- A fixed axle for a free-running brass wheel at the front of a bridge that rolls on racks.
- Wheel: 6 mm bore, 7.4 mm long over its thrust boss. It must turn freely and stay on.
- Support: one side only, an aluminium wall 9 mm thick with a plain blind hole, 4 mm in diameter and 7 mm deep. There is no access from the outside.
- Load: allow 20 N across the axle, acting 4 mm from the wall.
- Slow rotation, dry, in a laboratory with splashes.
- The wheel is never changed in normal service.
- Yearly need: 300.

With a blind hole and no access behind it, the axle has to hold itself. I turn it in one piece from 10 mm stainless 303 bar, the size of its head, and part it off.

The spigot is 4.02 mm in diameter, 5.5 mm long and knurled, and is pressed into the 4 mm hole. The hole is 1.5 mm deeper, so the spigot never bottoms. The journal's shoulder meets the wall instead and fixes the running length.

The journal is 5.96 mm in diameter, 0.04 mm under the wheel's bore. At 7.7 mm long it gives the wheel 0.3 mm of end play. The 10 mm head, 1.5 mm thick, keeps the wheel on. The weakest section is the spigot at the wall: 20 x 4/6.28 = 13 MPa, far below what 303 carries. A 0.5 mm chamfer starts the press fit.

The part in build123d (millimetres):

```python
"""Stub axle."""

from build123d import *

UP = (Align.CENTER, Align.CENTER, Align.MIN)
DOWN = (Align.CENTER, Align.CENTER, Align.MAX)
EDGE = 0.5
SHAFT_D = 6
RUNNING = 0.04
STUB_HEAD = (10, 1.5)
STUB_JOURNAL = 7.7
STUB_SPIGOT = (4.02, 5.5)

with BuildPart() as axle:
    Cylinder(STUB_SPIGOT[0] / 2, STUB_SPIGOT[1], align=DOWN)
    chamfer(axle.edges().sort_by(Axis.Z)[0], EDGE)
    Cylinder((SHAFT_D - RUNNING) / 2, STUB_JOURNAL, align=UP)
    with Locations((0, 0, STUB_JOURNAL)):
        Cylinder(STUB_HEAD[0] / 2, STUB_HEAD[1], align=UP)

result = axle.part
```
